Four lead-acid batteries, 12.2 kg each, stand two by two in a closed bay of a crawler and must stay put, even if it rolls on its back. A tray with low walls holds their feet. Design the piece that holds them down. The datum is the middle of the group, with x across and y along.

- The cases' tops are level. A gap of 20 mm runs between the two rows, along y = 0. The columns are 4 mm apart.
- Two M8 rods stand in that gap, at x = ±84.5 mm, and take nuts on top.
- A thin rubber pad goes between this piece and the cases.
- The nearest live poles, 16 mm across and 4 mm high, are at x = ±139.5, y = ±38.5 mm.
- Carrying handles start 53.5 mm from the gap's centre and must stay free.
- The air is damp, with traces of acid.
- Five a year.

One flat bar across the gap can hold all four batteries by their inner edges, with just two nuts to undo. A frame round the group would weigh more and come near the poles.

The bar is 230 × 56 mm. Its width laps each case by 18 mm and stops well short of the handles. Its ends lie at x = ±115 mm, 20 mm from the nearest pole, so it can't bridge live parts even if it sits a little askew. Two 9 mm holes take the rods, and the corners are rounded by 6 mm.

Upside down, the batteries hang with 480 N and lean on the bar's edges, while the tray holds their feet. Each row then loads its edge with 240 N, 28 mm from the rods. Along the line of the holes, 212 mm of 5 mm plate carries that at 8 MPa.

S235 is laser cut, tumbled so that no edge cuts the pad, and zinc plated against the damp.

The model, in FreeCAD:

```python
"""Battery clamp."""

import FreeCAD as App
import Part
from FreeCAD import Vector

CLEAR = {3: 3.4, 4: 4.5, 5: 5.5, 6: 6.6, 8: 9, 10: 11, 12: 13.5, 20: 22}  # ISO 273 medium


def grid(xs, ys):
    return [(x, y) for x in xs for y in ys]


def both(size, centre=0):
    return centre + size, centre - size


OPENING_R = 6
BATTERY_W = 165
BATTERY_PLAY = 2
BATTERY_X = BATTERY_W / 2 + BATTERY_PLAY
CLAMP_L = 230
CLAMP_W = 56
CLAMP_T = 5


def holes(shape, places, d):
    """Round holes through the shape."""
    return shape.cut([Part.makeCylinder(d / 2, thickness, Vector(x, y, 0)) for x, y in places])


thickness = CLAMP_T

strip = Part.makeBox(CLAMP_L, CLAMP_W, thickness, Vector(-CLAMP_L / 2, -CLAMP_W / 2, 0))
corners = [e for e in strip.Edges if e.BoundBox.ZLength > thickness / 2]
strip = strip.makeFillet(OPENING_R, corners)
strip = holes(strip, grid(both(BATTERY_X), (0,)), CLEAR[8])

result = strip
Part.show(result)
```
